The waist of a jointed snow plow turns on two short kingpins, and each needs a journal that an M10 screw clamps against a lug's face. From that face outward, the upper kingpin has a plastic bush of 16 mm bore and 9 mm total length, then a plastic thrust washer, 17 × 30 × 3 mm. It must keep the bush and washer on, with less than 1 mm of end play. The lower one has the same bush without the washer and should float freely by a few millimetres. The same piece should serve both places: 100 a year. Radial load reaches 2.7 kN, doubled briefly by impacts. The bushes run dry, wetted by salt slush, through ±25°.

Three things act on this journal: a dry bush rubbing outside, salt slush wetting it and a tight screw squeezing it lengthwise. I chose 17-4PH stainless bar bought aged to H1150, turned and passivated: it yields above 700 MPa and resists salt about as well as 304. Tempered 420 is strong enough too, but salt pits it even when passivated, and a pitted journal would wear the bush.

The screw decides the strength. At an assumed 27 kN of preload, the end on the lug has about 103 mm² of metal, which makes 262 MPa. The screw's head, whose bearing face may be as small as 15.33 mm across, has 82.5 mm² of seat round the bore's chamfer, which makes 327 MPa. A soft 304, which yields at some 210 MPa, would upset there.

The journal is 15.94 mm across for the 16 mm bush, with a 10.2 mm bore. Its length of 12.8 mm is the 12 mm stack of bush and washer plus 0.8 mm of play. Below, without the washer, the same length leaves 3.8 mm of float, so one part does for both.

A 24 mm flange, 2 mm thick, overlaps the washer's bore by 3.5 mm all round and gives the screw's head its seat. A 0.3 mm chamfer leads the other end into the bush.

A 0.6 mm chamfer opens the bore to 11.4 mm under the screw's head. The fillet under an M10 head may reach 11.2 mm across, 1 mm more than the bore, so on a sharp edge the head would stand on its fillet and not on the flange.

The model, in build123d:

```python
"""Kingpin sleeve, of 17-4PH stainless aged to H1150."""

from build123d import *

HEAVY = 8
KINGPIN_D, KINGPIN_THREAD = 16, 10  # sleeve and screw
BUSH_FLANGE = 1
END_PLAY = 0.4
THRUST_WASHER = (17, 30, 3)
SLEEVE_FLANGE, SLEEVE_RIM, SLEEVE_LEAD_IN, JOURNAL_PLAY, SCREW_PLAY = 2, 4, 0.3, 0.06, 0.2
HEAD_CHAMFER = 0.6  # clears the fillet under the screw's head
KINGPIN_L = BUSH_FLANGE + HEAVY + THRUST_WASHER[2] + 2 * END_PLAY


def outline(points, radius=0):
    """A face within straight edges, with its corners rounded."""
    face = Face(Wire.make_polygon([Vector(p) for p in points]))
    face = face if face.normal_at().Z > 0 else -face
    return face.fillet_2d(radius, face.vertices()) if radius else face


def turned(points):
    """Revolves a section of (radius, z) about z."""
    revolve(Plane.XZ * outline(points), Axis.Z)


d = KINGPIN_D
thread = KINGPIN_THREAD
length = KINGPIN_L
flange = SLEEVE_FLANGE

r, bore, rim = (d - JOURNAL_PLAY) / 2, (thread + SCREW_PLAY) / 2, d / 2 + SLEEVE_RIM
with BuildPart() as journal:
    turned([(bore, 0), (r - SLEEVE_LEAD_IN, 0), (r, SLEEVE_LEAD_IN), (r, length), (rim, length), (rim, length + flange),
            (bore + HEAD_CHAMFER, length + flange), (bore, length + flange - HEAD_CHAMFER)])

result = journal.part
```
